- Joins a chamber's lift shaft to a ball-guided block. 200 a year, clean-room air.
- Datum: block's mid-length (x), screw axis (y, z).
- Block: two lands at z 16, y ±18 to ±30, x ±28. M6 threads at x ±18.5, y ±24; 4 mm dowels at x 0, y ±24, 6 high.
- Shaft: axis z 30, collar face at x 31. It has a 16 mm spigot, a 5 mm key towards +y and an M8 thread. It can't turn; its bolt comes from behind.
- Thrust: 750 N, 1.5 kN at peak.
- End buffers, 18 mm: y −51, z −8, met at x ±31 with up to 4 kN.
- A flag's M3 screws: face y 38, x ±18.5, z 28.
- Keep clear: rail, y ±36 up to z 4; base, below z −22; frame's edge, y −63.

Two loads meet here, the shaft's on top and the buffers' low on one side, so the section is a saddle with one leg. I mill it from a 6061-T6 block, 62 mm long, so its own end faces meet the buffers.

The leg passes the rail with 4 mm of air. It is hollowed from below but keeps 9 mm end walls. At z 16, 4 kN × 24 mm bends it with only 11 MPa.

The front wall is 26 mm thick: 8 for the spigot's seat and 18 under the M8 bolt. Behind it, a pocket gives the bolt's head room, and a 15 mm hole in the back wall lets the bolt and its hex key in. A keyway 4 mm deep clocks the shaft.

Pocket corners have radii of 5.5 and 6.5 mm for stout cutters. Two of the M6 screws have counterbores; the other two bear on the top.

CAD program (build123d, mm):

```python
"""Carriage. Origin: mid-length, on the screw's axis. Its leg runs between the two stops."""

import math
from build123d import *

LOAD_Z = 30  # axis of the chamber's lift shaft, which is 20 in diameter with a collar of 32
EDGE = 0.5  # chamfer on lead-ins
DRILL_POINT = 118
PITCH = {3: 0.5, 4: 0.7, 5: 0.8, 6: 1, 8: 1.25, 10: 1, 16: 1.5}  # 10 and 16 are fine threads
CLEARANCE = {3: 3.4, 4: 4.5, 5: 5.5, 6: 6.6, 8: 9}
COUNTERBORE = {4: (8, 4.5), 5: (9.5, 5.5), 6: (11, 6.5)}  # diameter, depth
DOWEL_D = 4
DOWEL_DEPTH = 6.2
DOWEL_SLIP_D, DOWEL_SLOT_L = 4.02, 5.5  # what is set on a pair of dowels has one sliding hole and one slot
BLOCK_TOP = 16
CARRIAGE_L = 62
CARRIAGE_W = 76
CARRIAGE_TOP = 42
LEDGE_Z, LEDGE_EDGE, LEG_OUT, LEG_IN, LEG_BOTTOM = 28, 1, -58, -40, -15
CARRIAGE_NEAR = [(-18.5, -24), (18.5, -24)]
CARRIAGE_FAR = [(x, -y) for x, y in CARRIAGE_NEAR]
CARRIAGE_DOWELS, CARRIAGE_SINK = [(0, -24), (0, 24)], 7.5  # the far screws' counterbores are this deep
CARRIAGE_POCKET_AT, CARRIAGE_POCKET = (-11, 0), (32, 34, 6.5, 22)  # length, width, radius, depth
LEG_POCKET_AT, LEG_POCKET = (0, (LEG_OUT + LEG_IN) / 2), (44, 12, 5.5, 36)
OUTPUT_D, OUTPUT_DEPTH, OUTPUT_ACCESS_D = 16, 8, 15
KEYWAY_W, KEYWAY_L, KEYWAY_DEPTH = 5, 19, 4
FLAG_SCREWS, FLAG_THREAD = [(-18.5, 28), (18.5, 28)], 6.5
X, Y, Z = Vector(1, 0, 0), Vector(0, 1, 0), Vector(0, 0, 1)


def facing(normal, level, points):
    """Places on a face that looks along normal, at that coordinate; points give the other two, in x, y, z order."""
    k = [abs(v) for v in normal].index(1)
    return [Plane((*p[:k], level, *p[k:]), x_dir=Y if k == 0 else X, z_dir=normal).location for p in points]


def sink(*steps):
    """Cuts a round hole of (radius, depth) steps at each current location."""
    section = Face(Wire.make_polygon([(0, 0, 0), *((r, 0, -depth) for r, depth in steps), *([(0, 0, -steps[-1][1])] if steps[-1][0] else [])]))
    add(Solid.revolve(section, 360, Axis.Z), mode=Mode.SUBTRACT)


def point_length(d):
    return d / 2 / math.tan(math.radians(DRILL_POINT / 2))


def core_hole(m, thread):
    """Tap drill, and its depth at full diameter."""
    return round(m - PITCH[m], 1), thread + 2 * PITCH[m]


def tapped(m, thread):
    d, depth = core_hole(m, thread)
    sink((m / 2, 0), (m / 2, thread), (d / 2, thread), (d / 2, depth), (0, depth + point_length(d)))


def dowel_pilot(d, depth):
    """Drill before the reamer, and its depth at full diameter."""
    return round(d - 0.2, 1), depth + 1


def dowel_hole(d=DOWEL_D, depth=DOWEL_DEPTH):
    pilot, deep = dowel_pilot(d, depth)
    sink((d / 2, 0), (d / 2, depth), (pilot / 2, depth), (pilot / 2, deep), (0, deep + point_length(pilot)))


def hole_and_slot(normal, level, points, d=DOWEL_SLIP_D, length=DOWEL_SLOT_L, depth=DOWEL_DEPTH):
    """Seats for two dowels that stand in a row along y: the first locates, the second only clocks."""
    hole, slot = facing(normal, level, points)
    with Locations(hole):
        dowel_hole(d, depth)
    with BuildSketch(Plane(slot.position, x_dir=Y, z_dir=normal)) as sketch:
        SlotOverall(length, d)
    extrude(sketch.sketch, -depth, mode=Mode.SUBTRACT)


def drilled(d, depth):
    sink((d / 2, 0), (d / 2, depth))


def counterbored(m, through, depth=None):
    d, depth = COUNTERBORE[m][0], depth or COUNTERBORE[m][1]
    sink((d / 2, 0), (d / 2, depth), (CLEARANCE[m] / 2, depth), (CLEARANCE[m] / 2, through))


def seat(d, depth):
    """A bore with a lead-in."""
    sink((d / 2 + EDGE, 0), (d / 2, EDGE), (d / 2, depth))


def outline(corners):
    """A face from (u, v) or (u, v, radius) corners."""
    with BuildSketch() as sketch:
        with BuildLine():
            Polyline(*(c[:2] for c in corners), close=True)
        make_face()
        for u, v, radius in (c for c in corners if len(c) > 2):
            fillet(sketch.vertices().sort_by_distance((u, v, 0))[0], radius)
    face = sketch.sketch.face()
    return face if face.normal_at().Z > 0 else -face


def rectangle(u0, u1, v0, v1, radius=None):
    return [(u, v, radius) if radius else (u, v) for u, v in ((u0, v0), (u1, v0), (u1, v1), (u0, v1))]


def centred(at, length, width, radius=None):
    return rectangle(at[0] - length / 2, at[0] + length / 2, at[1] - width / 2, at[1] + width / 2, radius)


def along_x(corners, x0, x1, mode=Mode.ADD):
    """Extrudes a (y, z) outline from x0 to x1."""
    extrude(Plane.YZ.offset(x0) * outline(corners), x1 - x0, dir=X, mode=mode)


def along_z(corners, z0, z1, mode=Mode.ADD):
    """Extrudes an (x, y) outline from z0 to z1."""
    extrude(Plane.XY.offset(z0) * outline(corners), z1 - z0, dir=Z, mode=mode)


CARRIAGE_SECTION = [(LEG_OUT, LEG_BOTTOM), (LEG_IN, LEG_BOTTOM), (LEG_IN, BLOCK_TOP), (CARRIAGE_W / 2, BLOCK_TOP),
                    (CARRIAGE_W / 2, CARRIAGE_TOP), (-CARRIAGE_W / 2, CARRIAGE_TOP), (-CARRIAGE_W / 2, LEDGE_Z), (LEG_OUT + LEDGE_EDGE, LEDGE_Z), (LEG_OUT, LEDGE_Z - LEDGE_EDGE)]
BACK_WALL_T = CARRIAGE_L / 2 + CARRIAGE_POCKET_AT[0] - CARRIAGE_POCKET[0] / 2
FRONT_WALL_T = CARRIAGE_L - BACK_WALL_T - CARRIAGE_POCKET[0]

with BuildPart() as carriage:
    along_x(CARRIAGE_SECTION, -CARRIAGE_L / 2, CARRIAGE_L / 2)
    along_z(centred(CARRIAGE_POCKET_AT, *CARRIAGE_POCKET[:3]), BLOCK_TOP, BLOCK_TOP + CARRIAGE_POCKET[3], Mode.SUBTRACT)
    along_z(centred(LEG_POCKET_AT, *LEG_POCKET[:3]), LEG_BOTTOM, LEG_BOTTOM + LEG_POCKET[3], Mode.SUBTRACT)
    with Locations(facing(Z, CARRIAGE_TOP, CARRIAGE_NEAR)):
        drilled(CLEARANCE[6], CARRIAGE_TOP - BLOCK_TOP)
    with Locations(facing(Z, CARRIAGE_TOP, CARRIAGE_FAR)):
        counterbored(6, CARRIAGE_TOP - BLOCK_TOP, CARRIAGE_SINK)
    hole_and_slot(-Z, BLOCK_TOP, CARRIAGE_DOWELS)
    with Locations(facing(X, CARRIAGE_L / 2, [(0, LOAD_Z)])):
        seat(OUTPUT_D, OUTPUT_DEPTH)
        drilled(CLEARANCE[8], FRONT_WALL_T)
    with BuildSketch(Plane.YZ.offset(CARRIAGE_L / 2)):
        with Locations((KEYWAY_L / 2, LOAD_Z)):
            SlotOverall(KEYWAY_L, KEYWAY_W)
    extrude(amount=-KEYWAY_DEPTH, mode=Mode.SUBTRACT)
    with Locations(facing(-X, -CARRIAGE_L / 2, [(0, LOAD_Z)])):
        drilled(OUTPUT_ACCESS_D, BACK_WALL_T)
    with Locations(facing(Y, CARRIAGE_W / 2, FLAG_SCREWS)):
        tapped(3, FLAG_THREAD)

result = carriage.part
```
